This is the rear wall of a wooden tea box, 315 mm long and 157 mm high; 20,000 are needed a year. Measure from the middle of its top edge, at the outer face.

The end walls' inner faces lie at x = ±151. Each sends a 3 mm tongue, flush with that face, 2.5 mm into this wall, from 8 to 149 mm down. Two 4 mm panels also enter by 2.5 mm, with undersides 69 and 154.5 mm down. Three 3 mm dividers do the same at x = 0 and ±76.25, above the upper panel.

Two hinges, 24 mm long and 2.8 mm thick when folded, sit at x = ±108, and the shut lid must clear the rim by 0.5 mm. Their 2 mm screws stand 8 mm either side of each hinge's centre, 3.2 mm from the outer face. Pushing the open lid puts about 500 N mm into the pair. Indoor humidity varies.

Seven neighbours have to be located and two hinges held, so I use a 6.5 mm spruce board, sawn and then routed from its inner face. The grain runs lengthwise. The hinge screws then enter side grain, which holds them better than end grain.

All grooves are 3 mm deep, which leaves 3.5 mm of wood and 0.5 mm of air beyond each neighbour. They are 0.2 mm wider than what they take, for glue. The end-wall grooves start 4 mm below the rim, so they don't show from above, and run out at the foot.

The folded hinge is 2.8 mm thick and the lid's gap is 0.5 mm, so the rim is recessed by 2.3 mm. Each recess is 29 mm long, which leaves 2.5 mm at both ends of the hinge, and has 2 mm corner radii for the cutter. Pilot holes of 1.2 x 5 mm keep the screws from splitting the thin edge.

The part in OpenSCAD (millimetres):

```openscad
// Back wall.

$fn = 96;

WIDTH = 315;
CASE_H = 157;
BOARD = 6.5; // one planed thickness for walls, posts, sill and drawers
FIT = 0.2; // room for glue across grooves and slots
GROOVE_DEPTH = 3;
TONGUE_T = 3; // on the end walls and inner posts
GROOVE_DROP = 4; // the end walls' grooves start this far under the rim
PANEL_T = 4; // plywood of floor and base
CELL_DEPTH = 65;
PLY_T = 3; // plywood of dividers and drawer bottoms
CELLS = 4; // in each of two rows
INNER_W = WIDTH - 2 * BOARD;
GROOVE_W = PLY_T + FIT;
PANEL_GROOVE_W = PANEL_T + FIT;
TONGUE_GROOVE_W = TONGUE_T + FIT;
TONGUE_GROOVE_X = INNER_W / 2 + TONGUE_T - TONGUE_GROOVE_W / 2;
FLOOR_Z = CASE_H - CELL_DEPTH - PANEL_T;
BASE_Z = BOARD - PANEL_T;
FLOOR_GROOVE_Y = FLOOR_Z + PANEL_GROOVE_W / 2 - CASE_H; // walls are measured from the rim
BASE_GROOVE_Y = BASE_Z + PANEL_GROOVE_W / 2 - CASE_H;
CELL_PITCH = (INNER_W + PLY_T) / CELLS;
DIVIDER_XS = [for (i = [1 : CELLS - 1]) (i - CELLS / 2) * CELL_PITCH];
PILOT_D = 1.2;
PILOT_DEPTH = 5; // the screw's point makes its own way
HINGE_X = 108;
LEAF_T = 0.8;
LEAF_ROOT = 1.8; // from the pin to the wood
LEAF_HOLE_Y = -5;
HINGE_PIN = 1.2;
HINGE_HOLES = 16;
HINGE_GAP = 0.5; // under the shut lid's rear edge, so that it never binds
RECESS_L = 29;
RECESS_R = 2;
KNUCKLE_D = HINGE_PIN + 2 * LEAF_T;
RECESS_DEPTH = KNUCKLE_D - HINGE_GAP;
HINGE_XS = [-HINGE_X, HINGE_X];
HINGE_SCREW_XS = [for (x = HINGE_XS, side = [-1, 1]) x + side * HINGE_HOLES / 2];
HINGE_SCREW_IN = -LEAF_HOLE_Y - LEAF_ROOT; // from the back of wall and lid
EPS = 0.01;

// Cutter for grooves in the inner face, from their 2D outline.
module groove() {
    translate([0, 0, BOARD - GROOVE_DEPTH])
        linear_extrude(GROOVE_DEPTH + EPS)
            children();
}

// What front and back share: grooves for end walls, floor and cross dividers.
module long_wall(height) {
    difference() {
        translate([-WIDTH / 2, -height, 0])
            cube([WIDTH, height, BOARD]);

        groove() {
            for (x = [-TONGUE_GROOVE_X, TONGUE_GROOVE_X])
                hull()
                    for (y = [-height - TONGUE_GROOVE_W, -GROOVE_DROP - TONGUE_GROOVE_W / 2])
                        translate([x, y])
                            circle(d = TONGUE_GROOVE_W);

            translate([0, FLOOR_GROOVE_Y])
                square([2 * TONGUE_GROOVE_X, PANEL_GROOVE_W], center = true);

            for (x = DIVIDER_XS)
                translate([x - GROOVE_W / 2, FLOOR_GROOVE_Y])
                    square([GROOVE_W, -FLOOR_GROOVE_Y + EPS]);
        }
    }
}

difference() {
    long_wall(CASE_H);

    // groove for the base
    groove()
        translate([0, BASE_GROOVE_Y])
            square([2 * TONGUE_GROOVE_X, PANEL_GROOVE_W], center = true);

    // recesses for the hinges
    for (x = HINGE_XS)
        translate([x, 0, -EPS])
            linear_extrude(BOARD + 2 * EPS)
                offset(r = RECESS_R)
                    offset(delta = -RECESS_R)
                        square([RECESS_L, 2 * RECESS_DEPTH], center = true);

    // pilots
    for (x = HINGE_SCREW_XS)
        translate([x, -RECESS_DEPTH + EPS, HINGE_SCREW_IN])
            rotate([90, 0, 0])
                cylinder(d = PILOT_D, h = PILOT_DEPTH + EPS);
}
```
